- Outer skin of the right pillar of a restaurant robot; seen from all sides, so no screws may show.
- Datum: x outward from the centre plane, y rearward from the wheel axle, z from the floor.
- Frame and cable ties inside reach out to x 232.2, and the loudspeaker at (y, z) = (49.5, 998) to x 232.6.
- Below, at z 460, it continues a round waist of 247.5 mm radius, with a flat side at x 238. A tongue 110 mm long, 5.5 mm high and 1.2 mm thick stands up behind the joint.
- Inner panels and head meet it at x 218. Its edges there run from y ±117 at z 460, leaning back 4.9 degrees in front and 3.6 behind, up to z 1,255. Below z 535 the joint with the inner panels curves inward, to x 211.8 and y ±128 at z 460.
- Screws, 3.5 mm thread-forming, arrive from inside at (y, z) = (10.5, 515), (25.5, 719), (40.4, 923), (-37.6, 1,024) and (132.4, 1,024), reaching from x 219 to 226.
- Chair backs and trolleys bump it.
- 2,000 a year.

A curved skin 795 mm tall with hidden fixings is work for a mould: white ABS with a 3 mm wall, which thins to about 2.2 mm along the top edge.

At the joint its section is that of the waist, so the surface runs on. Going up it turns into a pillow: the flat side at x 238 draws in 33 mm from the edges at the top, and the upper corners have a 32 mm radius. The curvature stiffens the wall. Inside, 2.8 mm remains to the cable ties and 2.4 mm to the loudspeaker.

Five cored bosses end at x 219 and take the screws from inside over 7 mm, of which the point takes about 3, so no screw comes through the outside. The bosses' walls are 2.6 mm thick at the root, 87% of the skin, where about 60% is the limit. On the full skin the largest ball that fits into the root would be 3 + 2.6²/(4 x 3) = 3.6 mm across, and sink marks would be likely to show outside. So each bore runs on 0.9 mm into the skin, and a groove as deep and about 2 mm wide rings each root. The skin keeps 2.1 mm there, and the ball shrinks to 2.1 + 2.6²/(4 x 2.1) = 2.9 mm, no thicker than the skin around it. The 4 mm of full thread is only 1.1 screw diameters, where about 2 are usual in ABS, so it may strip when the screws are tightened. Blunt-ended screws for plastics, 3.5 x 12, must take their place: they reach x 228.5, short of every bore's end, and leave about 8 mm of full thread. The lower edge is relieved for the waist's tongue with 0.15 mm play. That keeps the edge from being pushed in. Only the screw 55 mm above keeps it from standing out, so whether the joint stays flush is to be tested on the first mouldings.

Above z 1,024 there are no fixings, and the last 231 mm stands by its own stiffness. Whether its edge keeps an even gap to the head is to be tested on the first mouldings.

CAD program (build123d, mm):

```python
"""Right pillar cover. It is drawn as the left one and then mirrored, so here its x is negative outward. Only the left one has the microphone port."""

import functools
import math
from build123d import *

WALL = 3
DRAFT = 0.7
SEAM = 0.6  # shadow gap between two shells
PILOT = {2.9: 2.3, 3.5: 2.8, 4.2: 3.4}  # cored holes for thread-forming screws
LAP, LAP_PLAY = 6, 0.15  # at a lapped seam the inner half of one wall runs on behind the other
SIDES = (1, -1)  # rearward, then forward
PILLAR_Z, PILLAR_TOP, PILLAR_CORNER = 460, 1255, 32
WAIST_TOP_R = 247.5
SIDE_X = 238
EDGE_X = 218
EDGE_Y, FRONT_LEAN, REAR_LEAN = 117, 4.9, 3.6  # the edges at the seam, and how they lean back
LEAN = 4.2
COVER_ROWS = ((208, -4), (EDGE_X, 0), (228, 8), (235, 20), (SIDE_X, 33))  # x, and how far the outline has drawn in at the top
U_Z, U_TIGHT_R, U_WIDE_R, U_TURN = 332, 92, 450, 72  # the opening: its lowest point, two radii and where they meet
WAIST_LAP_L = 110  # tongue behind each pillar cover
TRAY_Z, TRAY_STEP, TRAYS = 505, 204, 3  # underside of the lowest tray
TRAY_LEVELS = [TRAY_Z + k * TRAY_STEP for k in range(TRAYS)]
TRAY_H = 16
FRAME_SHIFT = 6  # trays and uprights stand this far behind a pillar's middle
COVER_SCREW_Z, COVER_SCREW_SPREAD, COVER_BOSS_X = 1024, 85, 219
ROOT_D, ROOT_SINK = 12, 0.9  # recess in the skin under each boss: the bore runs on into it, and a groove is left round the root, against sink marks
LINER_SCREW_UP = 10
PORT_Y, PORT_Z, PORT_L, PORT_H = 116, 1243, 54, 5


def tan(degrees):
    return math.tan(math.radians(degrees))


def polar(radius, degrees):
    return radius * math.cos(math.radians(degrees)), radius * math.sin(math.radians(degrees))


def frame_y(z):
    """Middle between a pillar's two uprights at height z."""
    return FRAME_SHIFT + (z - PILLAR_Z) * tan(LEAN)


def tray_y(level):
    return frame_y(level + TRAY_H)


def edge_y(z):
    """Front and rear edge of a pillar at height z."""
    return -EDGE_Y + (z - PILLAR_Z) * tan(FRONT_LEAN), EDGE_Y + (z - PILLAR_Z) * tan(REAR_LEAN)


def facing(origin, way, across=None):
    """A plane at origin whose normal is way."""
    return Plane(origin, x_dir=across or ((0, 1, 0) if abs(way[0]) > 0.9 else (1, 0, 0)), z_dir=way)


def outline(corners, plane=Plane.XY, inset=0):
    """A face through corners (u, v, radius), counter-clockwise, drawn in by inset."""
    spots, turns = [Vector(u, v) for u, v, _ in corners], []
    for k, (_, _, radius) in enumerate(corners):
        back, ahead = ((spots[j % len(spots)] - spots[k]).normalized() for j in (k - 1, k + 1))
        half, middle = math.acos(back.dot(ahead)) / 2, (back + ahead).normalized()
        step = math.copysign(1, ahead.cross(back).Z) * inset
        corner, radius = spots[k] + middle * (step / math.sin(half)), radius and radius - step
        reach, dip = radius / math.tan(half), radius / math.sin(half) - radius
        turns.append((corner + back * reach, corner + middle * dip, corner + ahead * reach))
    edges = []
    for turn, following in zip(turns, turns[1:] + turns[:1]):
        if (turn[0] - turn[2]).length > 1e-6:
            edges.append(Edge.make_three_point_arc(*turn))
        edges.append(Edge.make_line(turn[2], following[0]))
    return plane * Face(Wire(edges))


def oblong(length, width, radius, plane=Plane.XY, inset=0):
    return outline([(u * length / 2, v * width / 2, radius) for u, v in ((1, -1), (1, 1), (-1, 1), (-1, -1))], plane, inset)


def lofted(faces, ruled=False):
    return Solid.make_loft([face.outer_wire() for face in faces], ruled)


def peg(plane, diameter, length, draft=DRAFT):
    """A drafted round that starts on the plane and grows along its normal."""
    if not draft:
        return Solid.make_cylinder(diameter / 2, length, plane)
    return Solid.make_cone(diameter / 2, diameter / 2 + length * tan(draft), length, plane)


def pad(plane, length, width, radius, height, draft):
    """A drafted oblong that starts on the plane and grows along its normal."""
    return lofted([oblong(length, width, radius, plane), oblong(length, width, radius, plane.offset(height), -height * tan(draft))], True)


def boss(seat, screw, length):
    """A cored boss for a thread-forming screw, from its tip on the seat."""
    return peg(seat, 2.1 * screw, length, 0.6) - peg(seat, PILOT[screw], length, -0.55)


U_TIGHT = (EDGE_X - U_WIDE_R + polar(U_WIDE_R - U_TIGHT_R, U_TURN - 90)[0], U_Z + U_TIGHT_R)  # centres of the opening's arcs
U_WIDE = (EDGE_X - U_WIDE_R, U_TIGHT[1] - polar(U_WIDE_R - U_TIGHT_R, U_TURN - 90)[1])


def u_point(turn, inset=0):
    """The opening's edge (x, z) where it has turned so many degrees up from level."""
    (x, z), radius = (U_TIGHT, U_TIGHT_R) if turn <= U_TURN else (U_WIDE, U_WIDE_R)
    across, up = polar(radius - inset, turn - 90)
    return x + across, z + up


def opening(inset=0):
    """The U-shaped passage from front to rear, which parts white from black."""
    with BuildPart() as passage:
        with BuildSketch(Plane.XZ):
            with BuildLine():
                Line((0, U_Z + inset), u_point(0, inset))
                ThreePointArc([u_point(turn, inset) for turn in (0, U_TURN / 2, U_TURN)])
                ThreePointArc([u_point(turn, inset) for turn in (U_TURN, 80, 90)])
                Polyline(u_point(90, inset), (EDGE_X - inset, 1400), (0, 1400))
                mirror(about=Plane.YZ)
            make_face()
        extrude(amount=400, both=True)
    return passage.part.solid()


def waist_tongue(grow=0):
    """Stands on the waist's left side, behind the pillar cover's lower edge."""
    thick = WALL / 2 - LAP_PLAY - 0.15
    return pad(Plane((SIDE_X - WALL / 2 - LAP_PLAY - thick / 2 - grow, 0, PILLAR_Z - SEAM - 0.5)), thick + 4 * grow, WAIST_LAP_L + 16 * grow, 0, LAP + 4 * grow, -DRAFT)


def pillar_outline(x, foot_in, top_in, low):
    """A pillar's outline from the side, drawn in from its edges by foot_in at the seam and top_in at the top."""
    top, corners = PILLAR_TOP - 0.6 * top_in, []
    for end, z in ((1, low), (1, top), (0, top), (0, low)):
        drawn = foot_in + (top_in - foot_in) * (z - PILLAR_Z) / (top - PILLAR_Z)
        corners.append((edge_y(z)[end] + (-drawn if end else drawn), z, PILLAR_CORNER - top_in / 3 if z == top else 0))
    return outline(corners, Plane.YZ.offset(x))


@functools.cache
def cover_body(inset, past=0):
    """The pillow of a pillar cover; at the seam it has the waist's section."""
    sections = []
    for (x, top_in), steep in zip(COVER_ROWS, (0.8, 0.7, 0.5, 0.25, 0.1)):
        foot_in = EDGE_Y - math.sqrt(WAIST_TOP_R**2 - x**2)
        sections.append(pillar_outline(x - inset, foot_in + 0.25 * inset, top_in + steep * inset, PILLAR_Z - past))
    return lofted(sections)


COVER_SCREWS = [(frame_y(COVER_SCREW_Z) + s * COVER_SCREW_SPREAD, COVER_SCREW_Z) for s in SIDES] + [(tray_y(z), z + LINER_SCREW_UP) for z in TRAY_LEVELS]
COVER_SEATS = [facing((COVER_BOSS_X, y, z), (-1, 0, 0)) for y, z in COVER_SCREWS]


def port_holes():
    return [peg(facing((EDGE_X + 1, PORT_Y + s * (PORT_L - PORT_H) / 2, PORT_Z), (1, 0, 0)), PORT_H - 1.6, 25, 1) for s in SIDES]


def pillar_cover(port):
    with BuildPart() as cover:
        add(cover_body(0))
        add(cover_body(WALL, 1), mode=Mode.SUBTRACT)
        add([opening(), waist_tongue(LAP_PLAY)], mode=Mode.SUBTRACT)
        add([peg(facing(seat.origin, (1, 0, 0)), ROOT_D, 20, -DRAFT) & cover_body(WALL - ROOT_SINK) for seat in COVER_SEATS], mode=Mode.SUBTRACT)
        add([boss(facing(seat.origin, (1, 0, 0)), 3.5, 20) & cover_body(1) for seat in COVER_SEATS])
        if port:  # a shallow slot with a microphone hole at each end
            slot = pad(facing((EDGE_X, PORT_Y, PORT_Z), (1, 0, 0)), PORT_L, PORT_H, PORT_H / 2 - 0.2, 25, 1)
            add([slot - cover_body(1), *port_holes()], mode=Mode.SUBTRACT)
    return cover.part


with BuildPart() as cover:
    mirror(pillar_cover(port=False), about=Plane.YZ)

result = cover.part
```
